This tube carries a stirring paddle and a thermometer; 2,100 a year. Heights are from its lower end, where a tip with a spigot 6.48 across and 10 long goes in; it is drilled 3.1 from above and closed below. That joint hangs in the test liquid, water to dilute acid, so it may have no crevice, and the surface must clean easily.

The tube is 9.53 outside, within the pharmacopoeia's 9.4 to 10.1. The tube slides in two guides of 9.57, whose lower ends are at 229 and 405. Allow 1 N sideways at the paddle, 261 below the lower guide, and 0.05 N·m. A stiff 3 mm thermometer is pushed in from the top and into the tip's hole, to 3 below the tube's lower end. A slip ring with a 9.56 bore sits from 442.5 to 486.5, and its screw, with a 2 mm dog point, must lock at 482.5. The paddle may hardly wobble.

Straightness and a true outside matter most, so the shaft starts as 316 tube, which suits the liquid and welds to the tip without a crevice. It is sawn to 489 and ground centreless to 9.53 over its whole length, since guides and slip ring all fit that surface. Its ends are then turned from the ground outside, and faced to 487, so the tip comes out in line.

The lower end is bored 6.5 for 10.5 deep, 0.02 wider than the spigot. That leaves 1.5 of wall, and 1.2 at the chamfered mouth, where it is welded. Elsewhere the bore is 6, which gives the 3 mm thermometer easy passage.

The tube stays stiff: with I = 341 mm⁴, 1 N at the paddle bends it by 261² × (261 + 176) / (3 × 193,000 × 341) = 0.15 mm, with the guides 176 apart. A 2.1 mm hole through one wall at 482.5 takes the dog point, so the ring can't slip. The top edge is chamfered by 0.5, and the outside is polished.

The model, in FreeCAD:

```python
"""Shaft. Faced and bored true to its ground outside, for the tip; the slip ring's dog-point screw enters the cross hole."""

import FreeCAD as App
import Part
from FreeCAD import Vector

LEFT = Vector(-1, 0, 0)
SHAFT_D, SHAFT_BORE, SHAFT_L = 9.53, 6, 487
PADDLE_Z = -352
HUB_L = 28
TIP_L = 4
TIP_Z = PADDLE_Z + HUB_L
SOCKET_D = 6.5
GRIP_Z = 121
GRIP_BASE_Z = 1
RING_L = 34
RING_LEDGE = 2
RING_Z = GRIP_BASE_Z + RING_LEDGE


def section(outside, inside):
    """Half a turned piece, from (diameter, z) rising outside and inside."""
    points = [Vector(d / 2, 0, z) for d, z in [*outside, *inside[::-1]]]
    return Part.Face(Part.makePolygon(points + points[:1]))


def plain(at, along, d, depth):
    """A cutter for a plain hole, begun 1 mm above its mouth to clear the round surface."""
    return Part.makeCylinder(d / 2, depth + 1, at - along, along)


TIP_SPIGOT = 10
SHAFT_OUTSIDE = [(SHAFT_D, 0), (SHAFT_D, SHAFT_L - 0.5), (SHAFT_D - 1, SHAFT_L)]
SHAFT_INSIDE = [(SOCKET_D + 0.6, 0), (SOCKET_D, 0.3), (SOCKET_D, TIP_SPIGOT + 0.5), (SHAFT_BORE, TIP_SPIGOT + 0.5), (SHAFT_BORE, SHAFT_L)]
RING_HUB = (20, 8)
RING_SCREW_Z = RING_L + 0.5 + RING_HUB[1] / 2
SHAFT_HOLE = plain(Vector(SHAFT_D / 2, 0, GRIP_Z + RING_Z + RING_SCREW_Z - TIP_Z - TIP_L), LEFT, 2.1, 2.5)

shaft = section(SHAFT_OUTSIDE, SHAFT_INSIDE).revolve(Vector(0, 0, 0), Vector(0, 0, 1), 360)
shaft = shaft.cut(SHAFT_HOLE)

result = shaft
Part.show(result)
```
